Back wall of a plasma generator's cabinet, used indoors, 300 a year. Positions are (x, z) in mm from the middle of the body's underside, x to the right as seen from the front.

The body is 500 wide with 3 mm outer bend radii. Its rear flanges hold M3 nuts at (±240, 45.7), (±240, 111.7) and (±90, 10). The lid's underside lies at z = 157.5, on an angle that this wall carries.

Devices:
- mains inlet 28 × 20.5 at (−205, 82), screws 40 apart
- 15-pin socket 27 × 10 at (198, 117), screws 33.3 apart
- M25 conduit gland (84, 65), brass, for the steel hose that holds the 10 kV cable
- M16 air inlet (23, 112)
- M28 regulator neck (130, 112)
- M5 earth post (−220, 48)
- 7.1 mm cable-clamp posts (68.5, 44), (110.5, 44)

The wall is earthed by the post and by the inlet's metal flange.

The wall has to place six devices and two clamp posts, hold the lid's rear edge and be earthed itself. A flat sheet does this, because the body already has flanges to screw it to.

I take 1.52 mm DC01 steel, laser cut, which needs no tool at 300 a year. It is powder coated, with bare metal left under the inlet's flange, the earth post and the conduit gland's nut. The gland's steel hose holds the 10 kV cable, and on paint it would have no sure earth here. So a 36 mm circle round the gland's hole is masked on the inner face, where the nut, 34.6 mm across its corners, bears on bare metal.

The sheet is 496.96 × 157.48 mm. That is 1.52 mm inside the body's width at each side, and level with the body's underside and the lid's. Corner radii of 3.04 mm keep the lower corners inside the body's rounded bends.

The six screw holes are 3.8 mm for M3, so the panel can shift 0.4 mm to meet nuts that sit in three separate flanges. The earth post's hole is 5.5 mm; the other devices' openings are 0.4 mm over the sizes given, or 0.2 mm a side. The 15-pin socket's body stays behind the wall, and only its 25.5 × 7.9 mm shell passes, with 0.95 mm or more a side. The clamp posts press into 7.1 mm holes.

The model, in build123d:

```python
"""Rear panel. x runs to the right as seen from the front, and y up from 79.5 above the body's underside; z = 0 is the outer face, and z points to the front.

The heights in the constants are from the bench, 18 below the body's underside.
"""

from build123d import *

SIDES = (-1, 1)
CLEAR = {3: 3.4, 4: 4.5, 5: 5.5}  # clearance holes
STANDOFF_D = {3: 4.2, 4: 7.1}
WIDTH = 500
HEIGHT = 159
SHEET = 1.52  # all sheet metal, and its inner bend radius
FLANGE_HOLE = 10
FOOT_H = 18
TOP_Z = FOOT_H + HEIGHT
LID_Z = TOP_Z - SHEET
MID_Z = FOOT_H + HEIGHT / 2
REAR_SCREWS = [(s * (WIDTH / 2 - FLANGE_HOLE), (FOOT_H + LID_Z) / 2 + t * 33) for s in SIDES for t in SIDES] + [(s * 90, FOOT_H + FLANGE_HOLE) for s in SIDES]
INLET_AT = (-205, 100)
INLET_HOLES = 40
FILTER = (28, 20.5)
EARTH_POST_AT = (-220, 66)
REMOTE_AT = (198, 135)
REMOTE_BODY = (27, 10)
REMOTE_HOLES = 33.3
GLAND_X = 84
GLAND_THREAD = (25, 1.5)  # a circle of 36 round its hole is masked from paint on the inner face: the nut earths the hose
BULKHEAD_X, BULKHEAD_THREAD, REGULATOR_Z = 23, (16, 1), 130
TEE_X = GLAND_X + 4
TEE_BRANCH = 22
ELBOW_BRANCH = 17
VALVE_L = 40
REGULATOR, REGULATOR_NECK = 40, (28, 1)
VALVE_X = TEE_X + TEE_BRANCH + VALVE_L / 2
ELBOW_X = VALVE_X + VALVE_L / 2 + ELBOW_BRANCH
REGULATOR_X = ELBOW_X - ELBOW_BRANCH - REGULATOR / 2
CONDUIT_D = 19
COIL_TURNS = 3.5
COIL_PITCH = 21
GLAND_Z = CONDUIT_D / 2 + COIL_TURNS * COIL_PITCH
CLAMP_HOLES = {"high voltage": (0, 0), "motor": (10.5, 0), "earth": (0, -11), "sensor": (6.5, -11)}  # the air tube passes over it, and is held by its collets
CLAMP_X = 5.5
CLAMP_BED_Y = CLAMP_HOLES["earth"][1]
CLAMP_MOUNTS = [(CLAMP_X + s * 21, CLAMP_BED_Y - 10) for s in SIDES]

with BuildPart() as panel:
    with BuildSketch() as face:
        with Locations((0, -SHEET / 2)):
            Rectangle(WIDTH - 2 * SHEET, HEIGHT - SHEET)
        fillet(face.vertices(), 2 * SHEET)
        for (x, z), (w, h), holes in ((INLET_AT, FILTER, INLET_HOLES), (REMOTE_AT, REMOTE_BODY, REMOTE_HOLES)):
            with Locations((x, z - MID_Z)):
                Rectangle(w + 0.4, h + 0.4, mode=Mode.SUBTRACT)
                with GridLocations(holes, 0, 2, 1):
                    Circle(1.6, mode=Mode.SUBTRACT)
        necks = (((GLAND_X, GLAND_Z), GLAND_THREAD), ((BULKHEAD_X, REGULATOR_Z), BULKHEAD_THREAD), ((REGULATOR_X, REGULATOR_Z), REGULATOR_NECK))
        posts = [(GLAND_X + x, GLAND_Z + y) for x, y in CLAMP_MOUNTS]
        for points, d in ((REAR_SCREWS, CLEAR[3] + 0.4), ([EARTH_POST_AT], CLEAR[5]), (posts, STANDOFF_D[4]), *(([point], d + 0.4) for point, (d, _) in necks)):
            with Locations(*[(x, z - MID_Z) for x, z in points]):
                Circle(d / 2, mode=Mode.SUBTRACT)
    extrude(amount=SHEET)

result = panel.part
```
